When a centrifuge's lid shuts, this part passes the movement to a microswitch; when the latch lets go, it lifts the lid. Take the top of its return spring, lid open, as height 0, and measure across from the vertical guide's axis. The guide's bore is 3.8 x 2.8 mm at its top, runs from -14 to -30 and widens slightly downward. The spring stands on it, has a 4.6 mm bore and 5.5 mm outside, and pushes with 1.6 to 3.4 N. The lid's edge passes 9.4 to 12 mm outward and comes down to height 3, where the deck has a slot 3.2 mm wide. Inward, 10 mm from the axis, a 4 mm wide switch lever starts just under height 0 and has to go down about 5 mm. A fixed ceiling at 10.8 above the axis can limit the rise. 20,000 a year, greaseless.

The lid pushes about 10 mm off the guide's axis, so the part is tilted in its bore at every stroke: 3.4 N x 10 mm over a 16 mm guide gives about 2 N at each end, before the switch lever's push is added. Acetal slides on that without grease.

I make it a flat blade 2.6 mm thick, injection moulded and parted through its middle.

- The stem is 3.6 mm wide and 31 mm long, so it fills the guide at both ends of travel. Its corners measure 4.4 mm across and pass through the spring.
- A 7 mm collar takes the spring's push.
- The nub reaches 10.9 mm outward and stands 8.3 mm high, which gives a 5.3 mm stroke under the lid.
- The arm reaches 13 mm inward, over the full width of the lever.
- A horn meets the ceiling and ends the upward travel.

The model, in build123d:

```python
"""Plunger. The spring bears on z = 0; the nub points to +x, the arm to -x works the switch, the horn is the upper stop."""

from build123d import *

WALL = 2.2
DECK_Z = 47
RIM_Z = 57
CEILING_Z = RIM_Z - WALL
NUB_L = 10.9
NUB_W = 2.6
STROKE = 5.3
STEM_W, ARM_L, GUIDE_D, GUIDE_Z, GUIDE_L, COLLAR_Z = 3.6, 13, 7, 30, 16, 44
UP = (Align.CENTER, Align.CENTER, Align.MIN)


def profile(*corners, plane=Plane.XZ):
    """A sketch through corners (u, v), or (u, v, radius) where they are rounded."""
    with BuildSketch(plane) as sketch:
        Polygon(*[corner[:2] for corner in corners], align=None)
        for u, v, radius in (corner for corner in corners if len(corner) == 3):
            fillet(sketch.vertices().sort_by_distance((u, v))[0], radius)
    return sketch.sketch


top, horn = DECK_Z + STROKE - COLLAR_Z, CEILING_Z - COLLAR_Z
stem, end = STEM_W / 2, GUIDE_Z - GUIDE_L - COLLAR_Z - 1
with BuildPart() as plunger:
    extrude(profile((-ARM_L, 0), (-stem, 0), (-stem, end, 1), (stem, end, 1), (stem, 0), (NUB_L, 0), (NUB_L, top, 0.3),
                    (2, top), (2, horn), (-2, horn), (-2, 6, 2), (-ARM_L, 3, 1)), NUB_W / 2, both=True)
    Cylinder(GUIDE_D / 2, 1.5, align=UP)

result = plunger.part
```
